Please design the tray that carries a drone's battery on top and its rope release and camera below. Positions are (x, y) from the aircraft's centre, y forward.

- Posts with M3 threads stand on it at (±58, ±51).
- The battery, 77 × 205 mm and 1.9 kg, slides in along y over rubber strips 2 mm high. Two straps, 20 mm wide and 1.2 thick, tie it down at y = −38 and 30.
- The release has M3 threads at (−48, −14.5), (−20, −14.5) and (9, −3.7). The rope pulls down on it near the middle with 49 N.
- The camera bracket has 3.4 mm holes at (33, 49) and (33, 57).
- A plug holder takes a screw from below at (−58, −42).
- A hex key must reach screws above at (±60, ±26).

Nothing may snag the battery. It should be light. We make 300 a year and can't cut carbon fibre.

With carbon ruled out, I rout a flat plate from 3 mm phenolic laminate, which is light and needs no mould. It measures 128 × 126 mm, so the posts' holes keep 4 mm or more to the edge, and the battery overhangs front and rear.

The release and camera screws go in from above, with countersunk heads, so nothing stands up under the battery. Their 6.72 mm sinks leave about 1.3 mm of straight hole.

Straps pass through slots of 3.6 × 23 mm right beside the battery, and 5 mm holes let the hex key through. Four long windows, 32 × 19 mm, save weight. Across one pair, 62 mm of plate remains. Battery and rope together are 68 N, which bends that section with 34 × 41 = 1,394 N mm, or 15 MPa on 93 mm³. The laminate carries that easily. Four spare 3.4 mm holes lie along the rear edge.

The part in FreeCAD (millimetres):

```python
"""Battery tray."""

import FreeCAD as App
import Part
from FreeCAD import Vector

CLEAR = {2: 2.4, 2.5: 2.9, 3: 3.4}            # clearance holes
SHELL_PILLAR = (60, 26)
POST_X = 58
POST_Y = 51
TRAY_T = 3
TRAY_W = 128
TRAY_L = 126
TRAY_WINDOW_X, TRAY_WINDOW_Y, TRAY_WINDOW = 17, (-38, 20), (32, 19)
TRAY_SPARE_HOLES, TRAY_KEY_HOLE = [(x, -56) for x in (-25, -11, 11, 25)], 5
BATTERY = (77, 205, 65)
STRAP_Y = (-38, 30)
STRAP_W = 20
HOLDER_SCREW = (-POST_X, -42)
CAMERA_AT = (33, 53, 208)
BRACKET_SCREW = 4
SERVO_AT = (-41, -10, 206)                    # where the spline leaves the case
SERVO_EARS = 8.5
HORN_FACE = SERVO_AT[1] + 5.5
LINK_T = 1.5
LINK_PLAY = 0.1
PIN_Y = HORN_FACE + LINK_PLAY + LINK_T / 2
GAP_TO = 9
FORK_T = 8
FORK_REAR = SERVO_AT[1] - SERVO_EARS
FORK_SCREWS = [(-48, FORK_REAR + FORK_T / 2), (-20, FORK_REAR + FORK_T / 2), (GAP_TO, PIN_Y)]


def four(x, y):
    return [(x, y), (-x, y), (-x, -y), (x, -y)]


CAMERA_HOLES = [(CAMERA_AT[0], CAMERA_AT[1] + y) for y in (-BRACKET_SCREW, BRACKET_SCREW)]
SUNK_HOLES = CAMERA_HOLES + FORK_SCREWS
SUNK_HEAD_D = 6.72


def rounded_plate(x, y, width, length, radius):
    """A plate centred on (x, y), with its upright edges rounded."""
    plate = Part.makeBox(width, length, TRAY_T, Vector(x - width / 2, y - length / 2, 0))
    upright = [e for e in plate.Edges if e.BoundBox.ZLength > TRAY_T / 2]
    return plate.makeFillet(radius, upright)


def window(x, y, length, width):
    """A slot along y, centred on (x, y)."""
    r = width / 2
    h = length / 2 - r
    a, b = Vector(x + r, y + h, 0), Vector(x - r, y + h, 0)
    c, d = Vector(x - r, y - h, 0), Vector(x + r, y - h, 0)
    outline = Part.Wire([
        Part.Arc(a, Vector(x, y + h + r, 0), b).toShape(),
        Part.LineSegment(b, c).toShape(),
        Part.Arc(c, Vector(x, y - h - r, 0), d).toShape(),
        Part.LineSegment(d, a).toShape(),
    ])
    return Part.Face(outline).extrude(Vector(0, 0, TRAY_T))


def hole(x, y, diameter):
    return Part.makeCylinder(diameter / 2, TRAY_T, Vector(x, y, 0))


tray = rounded_plate(0, 0, TRAY_W, TRAY_L, 6)

cuts = [window(x, y, *TRAY_WINDOW) for x in (-TRAY_WINDOW_X, TRAY_WINDOW_X) for y in TRAY_WINDOW_Y]
cuts += [rounded_plate(side * (BATTERY[0] / 2 + 1.6), y, 3.6, STRAP_W + 3, 1.6)
         for side in (1, -1) for y in STRAP_Y]
cuts += [hole(x, y, CLEAR[3]) for x, y in four(POST_X, POST_Y) + [HOLDER_SCREW] + TRAY_SPARE_HOLES]
cuts += [hole(x, y, TRAY_KEY_HOLE) for x, y in four(*SHELL_PILLAR)]      # a key reaches the shells' screws through these
tray = tray.cut(cuts)

sink = (SUNK_HEAD_D - CLEAR[3]) / 2           # depth of a 90 degree countersink
for x, y in SUNK_HOLES:                       # nothing stands up under the pack
    tray = tray.cut(hole(x, y, CLEAR[3]))
    tray = tray.cut(Part.makeCone(CLEAR[3] / 2, SUNK_HEAD_D / 2, sink, Vector(x, y, TRAY_T - sink)))

result = tray
Part.show(result)
```
